- Datum: the upper face of a gear case's floor, on the output shaft's axis. Up is positive.
- Job: pass torque from a loose gear to the shaft of a toy's drive, and let go when a child holds the toy. It must engage again by itself.
- Shaft: 3 mm steel, knurled, with a flat 1.0 mm from its axis. A collar 4.4 mm across ends at −5.5 mm.
- Gear: acetal, about 21 mm across, with its plain underside at +2.6 mm. A spring presses it down with 10 N. Its underside may be shaped to suit the disc.
- Case: ABS, with a plain bearing hole, 6.2 mm across, from −5.4 mm up to the datum. This piece is the shaft's lower bearing.
- Torque: carry 15 mN m with a factor of two in hand; slip below 125 mN m.
- Greased for life. 100,000 a year.

Both duties, bearing and clutch, suit acetal: it slides on ABS and on itself, and moulds to size in one shot.

The clutch is a ring of six face teeth between 3.6 and 6 mm radius, 0.8 mm high, with 35° flanks. Under 10 N they carry 10 × 4.8 mm × tan 35° = 34 mN m before friction, just over twice the 15 needed. Friction raises that, so the upper limit of 125 has to be measured on first parts. The sloping flanks also centre the loose gear, and it drops back in after at most a sixth of a turn.

Below the teeth is a flange 14 mm across, then a 6 mm journal with 0.2 mm of play in the case. The 2.94 mm bore has a flat and is pressed on until the journal's end meets the shaft's collar. That leaves the flange 0.05 mm above the floor, and the collar takes the spring's force.

CAD program (CadQuery, mm):

```python
"""Clutch disc. Its z = 0 is the flange's upper face, at the foot of the teeth, 1.7 mm above the brief's datum.

The constants with Z or FLOOR in their names are heights above the table on which the toy stands; the datum, CASE_FLOOR, is at 38.6.
"""

from math import radians, sqrt, tan
import cadquery as cq

THIN = 1.6
CASE_Z = 37
CASE_FLOOR = CASE_Z + THIN
SHAFT_D = 3
JOURNAL_D = 6
SHAFT_FLAT = 1
SHAFT_COLLAR_Z = (32.1, 33.1)
OUTPUT_Z, CLUTCH_TEETH, CLUTCH_H, CLUTCH_R, CLUTCH_FLANK = 41.2, 6, 0.8, (3.6, 6), 35


def turned(points):
    """A solid of revolution about z through (radius, z) points."""
    return cq.Workplane("XZ").polyline(points).close().revolve(360, (0, 0, 0), (0, 1, 0))


def clutch_tooth():
    """A face tooth on z = 0, pointing up."""
    slope, run = tan(radians(90 / CLUTCH_TEETH)), CLUTCH_H / tan(radians(CLUTCH_FLANK))

    def outline(more):
        return [(r, y * (r * slope + more)) for r, y in zip((*CLUTCH_R, *CLUTCH_R[::-1]), (-1, -1, 1, 1))]

    return (
        cq.Workplane("XY")
        .polyline(outline(0.05 + run / 2)).close()
        .workplane(offset=CLUTCH_H)
        .polyline(outline(0.05 - run / 2)).close()
        .loft(ruled=True)
    )


CLUTCH_Z = OUTPUT_Z - CLUTCH_H - 0.1
KNURL_BORE = SHAFT_D - 0.06


def shaft_bore(z0, z1):
    """A bore that is pressed on the output shaft, its flat on +x."""
    r = KNURL_BORE / 2
    y = sqrt(r**2 - SHAFT_FLAT**2)
    return (
        cq.Workplane("XY", origin=(0, 0, z0))
        .moveTo(SHAFT_FLAT, y)
        .threePointArc((-r, 0), (SHAFT_FLAT, -y))
        .close()
        .extrude(z1 - z0)
    )


under, end = CASE_FLOOR + 0.05 - CLUTCH_Z, SHAFT_COLLAR_Z[1] - CLUTCH_Z
disc = turned([
    (0, 0),
    (CLUTCH_R[1] + 1, 0),
    (CLUTCH_R[1] + 1, under),
    (JOURNAL_D / 2, under),
    (JOURNAL_D / 2, end + 0.3),
    (JOURNAL_D / 2 - 0.3, end),
    (0, end),
]).cut(shaft_bore(end, 0))

tooth = clutch_tooth()
for i in range(CLUTCH_TEETH):
    disc = disc.union(tooth.rotate((0, 0, 0), (0, 0, 1), (180 + 360 * i) / CLUTCH_TEETH))

result = disc
```
